The saddle of a CNC lathe slides on a hardened 90 degree vee way at anything from 1 mm/min to 8 m/min, and each of its two flanks needs a sliding layer; one part must serve both, so 600 are needed a year. The saddle is 413 mm long, its flanks stand 1.54 mm off the way's, and each offers a strip 24 mm wide that begins 5 mm from the apex, beside an oil channel; oil enters at the apex, 253 mm from the saddle's left end. The vee carries up to 1,500 N from the cut and about 1,000 N of the carriage's weight, with wipers at both ends against chips and coolant.

Slow feeds must not stick and jump, so the layer is PTFE slideway sheet, 1.5 mm thick. It leaves 0.04 mm for the oil film.

The strip takes the saddle's full 413 mm and is 22 mm wide, which keeps it inside the flank. Each flank carries 2,500 / √2 = 1,770 N, or about 0.2 N/mm² on average, a light load for this material.

Oil arrives at the upper edge, which is the opposite edge of the part on the other flank. The feed groove therefore reaches equally far, 7.6 mm with its round ends, to each side of the middle, and one part fits both flanks. From it a zigzag groove spreads the oil, swinging 6 mm to each side of the middle. It stops more than 20 mm short of both ends, so that the oil does not run straight out.

A feed groove across the whole width would fail in just that way: it would be open at the lower edge too, and the oil would drain there instead of filling the zigzag. Ending where it does, the groove leaves 3.4 mm of liner at both edges. Once the strip is fixed to its flank, the fitter cuts the groove through the upper edge only, at its full width and depth.

The grooves are 0.6 mm deep and leave 0.9 mm of liner under them. They are milled into the flat sheet in the same set-up that cuts the outline.

The model, in CadQuery:

```python
"""Vee liner. x = 0 is 185 mm from the saddle's left end, y = 0 the middle of the strip; the grooved sliding face is at z = -1.5."""

import math
import cadquery as cq

WING_X = (-185, 228)
LINER = 1.5
GALLERY_X = 68
LINER_GROOVE = (3.175, 0.6)  # wide, deep


def zigzag(start, swing):
    """The line of the zigzag oil groove; it meets the feed groove at y = start."""
    return [(GALLERY_X + 45 * k, start + swing * (k % 2)) for k in range(-5, 4)]


VEE_ZIGZAG = zigzag(-6, 12)
VEE_FEED = [(GALLERY_X, -6), (GALLERY_X, 6)]  # closed at both ends; the fitter opens the upper one


def oil_grooves(*lines):
    width, depth = LINER_GROOVE
    grooves = cq.Workplane("XY")
    for line in lines:
        for (x0, y0), (x1, y1) in zip(line, line[1:]):
            length = math.hypot(x1 - x0, y1 - y0)
            angle = math.degrees(math.atan2(y1 - y0, x1 - x0))
            groove = (
                cq.Workplane("XY", origin=((x0 + x1) / 2, (y0 + y1) / 2, -LINER))
                .slot2D(length + width, width, angle)
                .extrude(depth)
            )
            grooves = grooves.add(groove) if not grooves.objects else grooves.union(groove)
    return grooves


def make_vee_liner():
    return (
        cq.Workplane("XY", origin=(sum(WING_X) / 2, 0, -LINER))
        .box(WING_X[1] - WING_X[0], 22, LINER, centered=(True, True, False))
        .cut(oil_grooves(VEE_ZIGZAG, VEE_FEED))
    )


result = make_vee_liner()
```
